The right foot of a 5.8 kg research humanoid that stands and bows on a level indoor floor. Datum: the point on the floor under the ankle axis, y forward.

- The ankle servo's frame, 43.9 mm wide and 31 long, rests with its underside 13 mm above the floor, centred at y = 19. It has four M3 nuts at ±11.5 across and ±10 along from its centre.
- The servo's case hangs over the foot from y = -13 to 52, its underside 19.4 mm above the floor.
- The feet's centre lines are 82 mm apart, and the feet must not touch.
- The robot bows forward 30°, so support is needed mostly ahead of the ankle.
- Worst load: the whole weight with payload, 59 N, on the toe.
- Two a year.

The foot is printed in ABS on its sole; two a year pay for no mould. It is 190 mm long, with 152 ahead of the ankle and 38 behind, because the bow moves the weight forward. At 75 mm wide it leaves 7 mm between the feet. The 19 mm thickness stays 0.4 under the servo's case.

A pocket 6 mm deep locates the frame with 0.25 to 0.3 mm of play. Four M3 screws come up from the sole through 8 mm of plastic, their heads sunk clear of the floor. With 59 N at the toe, the foot pries about the frame's front edge: 59 × 117.5 / 25.5 = 272 N on the rear pair, 136 N a screw.

Fourteen pockets, 18 × 23 mm and 15 deep, lighten the sole. They leave a 4 mm top skin and 3 mm ribs between neighbours in a row, and their roofs are short enough to bridge.

CAD program (FreeCAD, mm):

```python
"""Foot right. The origin is the point on the floor under the ankle axis, z up; y runs backward here, so the toe lies at y = -152."""

import math
import FreeCAD as App
import Part
from FreeCAD import Vector

ANKLE_Z = 39.5
PLAY = 0.3  # round the servo's frame in its pocket
LEAD_IN = 0.6  # at the mouths of pockets
CLEAR = {2: 2.4, 2.2: 2.6, 2.5: 2.8, 2.9: 3.4, 3: 3.4}
SPOT = {2: 4.6, 2.2: 4.8, 2.5: 5.4, 2.9: 6.2, 3: 6.4}
SHEET = 1.9
LEG_WIDTH, LEG_HALF, LEG_ROWS, LEG_END = 40.2, 20, (8, 30), 11
LUG_INSET = 2.8
STAND = 9.2  # web to the lug screws
LUG_EDGE = 4.5
NUT_HOLES = (11.5, 10)
FOOT_T, FOOT_EDGE, SOLE_GRIP = 19, 4, 8
SOLE_POCKETS, SOLE_CELL, SOLE_SKIN = [(-130, 3), (-103, 3), (-76, 3), (-50, 3), (15, 2)], (18, 23), 4  # y and number across
FOOT_PLAN = [(-33, 38, 22), (-37.5, -90, 300), (-37.5, -152, 13), (37.5, -152, 20), (37.5, -90, 300), (33, 38, 22)]  # x, y, corner radius


def corners(x, y):
    return [(i * x, j * y) for i in (-1, 1) for j in (-1, 1)]


def ring_of(x, y):
    return [(-x, -y), (x, -y), (x, y), (-x, y)]


def outline(points):
    """A polygon on the XY plane; the third number rounds that corner."""
    spots = [Vector(x, y, 0) for x, y, radius in points]
    arcs = []
    for i, (x, y, radius) in enumerate(points):
        corner = spots[i]
        back = (spots[i - 1] - corner).normalize()
        ahead = (spots[(i + 1) % len(spots)] - corner).normalize()
        half_angle = back.getAngle(ahead) / 2
        reach = radius / math.tan(half_angle)
        middle = (back + ahead).normalize() * (radius / math.sin(half_angle) - radius)
        arcs.append((corner + back * reach, corner + middle, corner + ahead * reach))
    edges = []
    for i, arc in enumerate(arcs):
        edges.append(Part.Arc(*arc).toShape())
        edges.append(Part.LineSegment(arc[2], arcs[(i + 1) % len(arcs)][0]).toShape())
    return Part.Face(Part.Wire(edges))


def mouth(x, y, seat, z):
    """The chamfer at the mouth, at height z, of a square pocket round the seat."""
    rings = []
    for grow, level in ((0, z - LEAD_IN), (LEAD_IN, z)):
        points = [Vector(seat.x + i, seat.y + j, level) for i, j in ring_of(x + grow, y + grow)]
        rings.append(Part.makePolygon(points + points[:1]))
    return Part.makeLoft(rings, True, True)


SIDE_DROP = LEG_WIDTH / 2 - LUG_INSET + STAND
SIDE_SHIFT = sum(LEG_ROWS) / 2
FOOT_SEAT = Vector(0, -SIDE_SHIFT, ANKLE_Z - SIDE_DROP)


def make_foot_left():
    foot = outline(FOOT_PLAN).extrude(Vector(0, 0, FOOT_T))
    foot = foot.makeFillet(FOOT_EDGE, [e for e in foot.Edges if e.CenterOfMass.z > FOOT_T - 0.01])
    foot = foot.makeChamfer(0.5, [e for e in foot.Edges if e.CenterOfMass.z < 0.01])

    x, y = LEG_HALF + SHEET + PLAY, LEG_END + LUG_EDGE + PLAY
    foot = foot.cut(Part.makeBox(2 * x, 2 * y, FOOT_T, FOOT_SEAT - Vector(x, y, 0)))
    foot = foot.cut(mouth(x, y, FOOT_SEAT, FOOT_T))

    cell = outline([(i, j, 4) for i, j in ring_of(SOLE_CELL[0] / 2, SOLE_CELL[1] / 2)])
    cell = cell.extrude(Vector(0, 0, FOOT_T - SOLE_SKIN))
    cells = []
    for row_y, count in SOLE_POCKETS:
        for i in range(count):
            cells.append(cell.translated(Vector((i - (count - 1) / 2) * (SOLE_CELL[0] + 3), row_y, 0)))
    foot = foot.cut(cells)

    # Clearance holes upward from the seats of the screw heads; the heads' counterbores are cut downward from there
    for i, j in corners(*NUT_HOLES):
        head = FOOT_SEAT + Vector(i, j, -SOLE_GRIP)
        foot = foot.cut(Part.makeCylinder(CLEAR[3] / 2, SOLE_GRIP + 1, head - Vector(0, 0, 0.5)))
        foot = foot.cut(Part.makeCylinder(SPOT[3] / 2, FOOT_T, head - Vector(0, 0, FOOT_T)))
    return foot


piece = make_foot_left()

result = piece.mirror(Vector(0, 0, 0), Vector(1, 0, 0))
Part.show(result)
```
